- Side wall of the open well in a rover's box where the arm's turret turns. It keeps gravel out of the electronics beside it.
- Datum: top of the box's floor. The lid's underside is 233.5 mm above it.
- The wall stands along the edge of the floor's cut-out, 205 mm from the rover's centreline. It runs 213.5 mm from the well's back wall to an upright sheet at the front.
- It must be fixed to all three of those sheets.
- The turret sweeps a radius of about 170 mm from an axis on the centreline, with cables beside it, so that face should be smooth. Actuators on the turret pass about 12 mm from the wall's front edge.
- No load but stray stones. Two a year, one for each side.

This wall only has to stop stones, so 1 mm 5052 sheet is enough. Three 22 mm flanges stiffen it and give it its fixings: one along the floor and one at each end. All fold away from the turret, which leaves that face plain, 35 mm clear of the turret's sweep, and keeps the 12 mm to the actuators.

It is 232.5 mm high and ends 1 mm under the lid, so the lid closes without resting on it. The flanges stop 5 mm short of the lower corners, where the bends would otherwise run into each other. This leaves an opening 5 mm square through the wall at each lower corner, and left open it would let finer gravel through to the electronics. Both openings are therefore filled with polyurethane sealant once the wall is riveted in, wiped flush on the turret's side so that this face stays smooth.

Each flange has two 3.3 mm rivet holes, 130 mm apart and 13 mm from the wall's face. The piece is symmetrical end to end, so it fits either side. The blank is laser-cut, its edges are broken by hand, and it is folded and powder coated.

The part in build123d (millimetres):

```python
"""Well side. Drawn on its back, with y up from the floor; it fits either side."""

from collections import namedtuple
from build123d import *

FRONT = 1
REAR = -1
X, Y, Z = Vector(1, 0, 0), Vector(0, 1, 0), Vector(0, 0, 1)
DOWN = (Align.CENTER, Align.CENTER, Align.MAX)


def row(count, pitch, centre=0):
    return [centre + (k - (count - 1) / 2) * pitch for k in range(count)]


Section = namedtuple("Section", "w h wall r")
BOX_TUBE = Section(20, 20, 1, 1.5)
LID_TUBE = Section(15, 15, 1.5, 2)
SHEET = 1.5
LINER = 1
SMALL_RIVET_HOLE = 3.3
DECK_Z = 434
BOX_TOP_Z = 674
BOX = BOX_TUBE.w
FLOOR_Z = DECK_Z + BOX
LID_FRONT_X = -220
RECESS_X = -435
LID = LID_TUBE.w
LID_Z = BOX_TOP_Z + LID
WELL_FLANGE = 22
WELL_RIVET = 13
WELL_TOP_Z = LID_Z - 1
WELL_ROWS = row(2, 130, 110)
WELL_SIDE_RIVETS = row(2, 130)
BEND_R = 2


def at(origin, z=Z, x=None):
    return Plane(origin=origin, z_dir=z, x_dir=x).location


def drill_at(places, d, depth):
    """Holes that enter at each place and run against its z."""
    with BuildPart() as holes:
        with Locations(*places):
            Cylinder(d / 2, depth, align=DOWN)
    return holes.part


def folded(path, t, plane, width):
    """A strip bent at right angles along a path of outer corners that turns left, drawn on a plane and centred on it."""
    corners = [Vector(*p) for p in path]
    inward = [Z.cross((b - a).normalized()) * t for a, b in zip(corners, corners[1:])]
    inner = [corners[0] + inward[0], *[p + u + v for p, u, v in zip(corners[1:-1], inward, inward[1:])], corners[-1] + inward[-1]]
    with BuildSketch() as section:
        with BuildLine():
            FilletPolyline(*corners, radius=BEND_R + t)
            Line(corners[-1], inner[-1])
            FilletPolyline(*inner[::-1], radius=BEND_R)
            Line(inner[0], corners[0])
        make_face()
    with BuildPart() as strip:
        with BuildSketch(plane.offset(-width / 2)):
            add(section.sketch)
        extrude(amount=width, dir=plane.z_dir)
    return strip.part


FLOOR_TOP_Z = FLOOR_Z + SHEET
WING_X = LID_FRONT_X - SHEET
WELL_H = WELL_TOP_Z - FLOOR_TOP_Z
WELL_LENGTH = WING_X - RECESS_X

half, gap = WELL_LENGTH / 2, BEND_R + LINER + 2  # sealant fills the opening that the gap leaves at each lower corner
with BuildPart() as side:
    add(folded([(-half, WELL_FLANGE), (-half, 0), (half, 0), (half, WELL_FLANGE)], LINER, Plane.XZ.offset(-(WELL_H + gap) / 2), WELL_H - gap))
    add(folded([(0, WELL_FLANGE), (0, 0), (WELL_H, 0)], LINER, Plane.YZ, WELL_LENGTH - 2 * gap))
    holes = [at((end * half, y, WELL_RIVET), X * end) for end in (FRONT, REAR) for y in WELL_ROWS] + [at((x, 0, WELL_RIVET), -Y) for x in WELL_SIDE_RIVETS]
    add(drill_at(holes, SMALL_RIVET_HOLE, LINER), mode=Mode.SUBTRACT)

result = side.part
```
